- Keeps fingers out of the open gearing under a robot's raised turntable. Two guards meet on the centre line, one for each side.
- Datum: the turntable's axis and the underside of the 20 mm lift plate, which carries the guard up 60 mm.
- Plate edge, each side: 208 mm behind the axis, 208 to the side up to 185 ahead, then stepping in to a nose 297 ahead. The rear edge within 85 of the centre line, and the flank from 85 behind to 85 ahead, are cut back to a radius of 178. The nose reaches 54 to each side, its corners rounded to 24.
- M4 threads in that edge, 10 up: on the rear 150 to the side; on the flank 120 ahead and 120 behind; on the nose 15 to the side.
- Ring gear: radius 205.5. The turntable's underside is 65 up.
- With the table raised, the surrounding cover's top is 8 below the datum. The opening in the cover lies about 6.5 outside the plate's edge, runs straight on past the cut-backs, and slants across the step.
- Loads: knocks only. 3,000 a year.

The gap to close runs from the cover, 8 mm below the plate, to the turntable 65 mm above. A strip 64 mm high, set from 5 below to 59 above, leaves 3 mm at the bottom and 6 at the top, too little for a finger.

It is 1.5 mm S235, laser-cut and bent three times: square at the rear corner, then two bends that take it straight across the step to the nose. Lying directly on the plate's rear, flank and nose, it clears the ring gear by 2.5 mm and the cover's opening by 5. Each half stops 0.5 mm short of the centre line.

The two sides are mirror images. A second row of screw holes, as far above the strip's middle as the first is below it, lets the same part serve upside down on the other side. The 5.5 mm holes give the M4 screws room for bending errors. Powder-coated.

CAD program (OpenSCAD, mm):

```openscad
/* Gear guard. Closes the gap under the raised turntable. With its second row of holes it serves, upside down, on the right. z = 0 is the strip's middle, 27 above the lift plate's underside. */

$fn = 96;

SEAM = 0.5;
RING_Z = 210;
RING_MODULE = 3;
RING_TEETH = 135;
TURN_TEETH = 27;
TURN_X = RING_MODULE * (RING_TEETH + TURN_TEETH) / 2;
PLATE_T = 20;
PLATE_X = 185;
PLATE_Y = 208;  // it reaches PLATE_Y to the rear too
PLATE_NOSE = 54;
SEAT_DEPTH = 2;
PLATE_Z = RING_Z + SEAT_DEPTH - PLATE_T;
NOSE_X = TURN_X + PLATE_NOSE;
GUARD_T = 1.5;
GUARD_Z = 187;
GUARD_H = 64;
GUARD_NOSE = 40;
GUARD_SCREW_AT = [150, 120, 15];
CLEAR = 5.5;  // clearance hole for M5, ISO 273

row = GUARD_Z + GUARD_H / 2 - PLATE_Z - PLATE_T / 2;

// Where the gear guard is screwed to the lift plate's edge: x, y and bearing
guard_screws = [
    [-PLATE_Y, GUARD_SCREW_AT[0], 180],
    [-GUARD_SCREW_AT[1], PLATE_Y, 90],
    [GUARD_SCREW_AT[1], PLATE_Y, 90],
    [NOSE_X, GUARD_SCREW_AT[2], 0]
];

// The area inside the guard, its corners rounded to radius, grown by out
module guard_inside(radius, out = 0) {
    offset(r = radius + out)
        offset(delta = -radius)
            polygon([
                [-PLATE_Y, -GUARD_NOSE],
                [NOSE_X, -GUARD_NOSE],
                [NOSE_X, GUARD_NOSE],
                [PLATE_X, PLATE_Y],
                [-PLATE_Y, PLATE_Y]
            ]);
}

// The section of the folded sheet, from tail to nose, cut off at the seam
module folded() {
    intersection() {
        difference() {
            guard_inside(GUARD_T, GUARD_T);
            guard_inside(GUARD_T);
        }
        translate([-PLATE_Y - 2 * GUARD_T, SEAM])
            square([PLATE_Y + NOSE_X + 4 * GUARD_T, PLATE_Y + 2 * GUARD_T]);
    }
}

difference() {
    linear_extrude(height = GUARD_H, center = true)
        folded();
    for (seat = guard_screws, z = [-row, row])
        translate([seat[0], seat[1], z])
            rotate([0, 90, seat[2]])
                translate([0, 0, -1])
                    cylinder(d = CLEAR, h = 2 * GUARD_T + 1);
}
```
